- Job: the outboard side of a sprayer boom's mount. It holds the outer ends of two lift-arm pivot bolts.
- Datum: the upper pivot's centre; x forwards, z up, in mm.
- Pivots: M20 bolts at (0, 0) and (0, −558).
- A 75 mm square cross beam ends on the inboard face, centred at (−12, 147.5).
- A guide bar, 50 mm fore and aft by 75 mm high, passes through the cheek, centred at (−97.5, −535).
- A front guide is held on the outboard face by M10 bolts at (−21.5, −477) and (−97.5, −477).
- Load: about 10 kN fore and aft at each pivot with the boom folded, and 3 kN down at the lower one.
- Outdoors, in mud and crop chemicals.
- 300 a year.

Everything this cheek holds lies in one plane, so it is a flat plate: 8 mm S355, laser cut, welded and painted. At a pivot, 10,000 N / (20 × 8 mm²) gives 63 MPa of bearing pressure. The bolt holes are 20.5 mm.

The trunk is about 114 mm wide. Its top stands 6 mm above the cross beam and at least 10 mm beyond its sides, which leaves a ledge for the weld. Low down, an ear reaches back round the guide bar. A window of 50.4 × 75.4 mm with 8 mm corners would clear a bar of nominal size by only 0.2 mm all round. Box tube may come 0.5 mm over on the 50 mm side and 0.75 mm over on the 75 mm side, with corners tighter than 8 mm, and such a bar wouldn't go in. So the window is 52 × 77 mm, with 6 mm corners; the bar slides through, and a jig holds it central while it is welded there. Behind the window 14 mm of plate remains, and as much between the window and the rear M10 hole. A 25 mm hollow radius blends the ear into the trunk.

CAD program (CadQuery, mm):

```python
"""Outer cheek. The upper pivot's centre is at x = 12, z = -327."""

from math import acos, atan2, cos, degrees, radians, sin
import cadquery as cq

POST = (75, 75, 4)
UPPER_ARM = (50, 75, 4)
PLATE = 8
PAD = 10
PLAY = 0.5
BAR_PLAY = 1  # round the guide bar, as box tube may come over size
POST_X = -12.5
BOSS = 56
ROLL_Z = -114
MOUNT_TOP = ROLL_Z - BOSS / 2
MOUNT_END = -935
GUIDE_Z = -812
GUIDE_BAR_Z = -862
GUIDE_BOLTS = ((3, 8), (-73, 8))
GUIDE_X = POST[1] / 2 + PLAY + PAD
LIFT_X = 12
UPPER_Z = -327
LOWER_Z = -885


def polar(length, angle):
    return cq.Vector(length * cos(radians(angle)), length * sin(radians(angle)))


def heading(a, b):
    return degrees(atan2((b - a).y, (b - a).x))


def outline(workplane, *corners):
    """Drawn tight round corners (x, z) and lobes (x, z, radius), anticlockwise; a negative radius is a hollow."""
    lobes = [(cq.Vector(x, z), sum(r)) for x, z, *r in corners]
    runs = []
    for (a, ra), (b, rb) in zip(lobes, lobes[1:] + lobes[:1]):
        out = polar(1, heading(a, b) - degrees(acos((ra - rb) / (b - a).Length)))
        runs.append((a + out * ra, b + out * rb))
    sketch = workplane.moveTo(runs[0][0].x, runs[0][0].y)
    for (_, end), (following, _) in zip(runs, runs[1:] + runs[:1]):
        sketch = sketch.lineTo(end.x, end.y)
        if (following - end).Length > 0.001:
            sketch = sketch.tangentArcPoint((following.x, following.y), relative=False)
    return sketch.close()


def make_outer_cheek():
    """The guide bar passes through its ear."""
    x, z, (w, h, wall) = POST_X - GUIDE_X - UPPER_ARM[0] / 2, GUIDE_BAR_Z, UPPER_ARM
    back = cq.Workplane("XZ", origin=(0, PLATE / 2, 0))
    window = (
        back.center(x, z)
        .rect(w + 2 * BAR_PLAY, h + 2 * BAR_PLAY)
        .extrude(PLATE)
        .edges("|Y")
        .fillet(1.5 * wall)  # tighter than the tube's own corners
    )
    return (
        outline(
            back,
            (x - 25, z - 48, 15),
            (34, MOUNT_END + 30, 30),
            (64, -260),
            (40, MOUNT_TOP - 2, 8),
            (-42, MOUNT_TOP - 2, 8),
            (-75, z + 98, -25),
            (x - 25, z + 56, 15),
        )
        .extrude(PLATE)
        .pushPoints([(LIFT_X, k) for k in (UPPER_Z, LOWER_Z)])
        .circle((20 + PLAY) / 2)
        .cutBlind(PLATE)
        .pushPoints([(POST_X + b, GUIDE_Z + k) for b, k in GUIDE_BOLTS])
        .circle(11 / 2)
        .cutBlind(PLATE)
        .cut(window)
    )


result = make_outer_cheek()
```
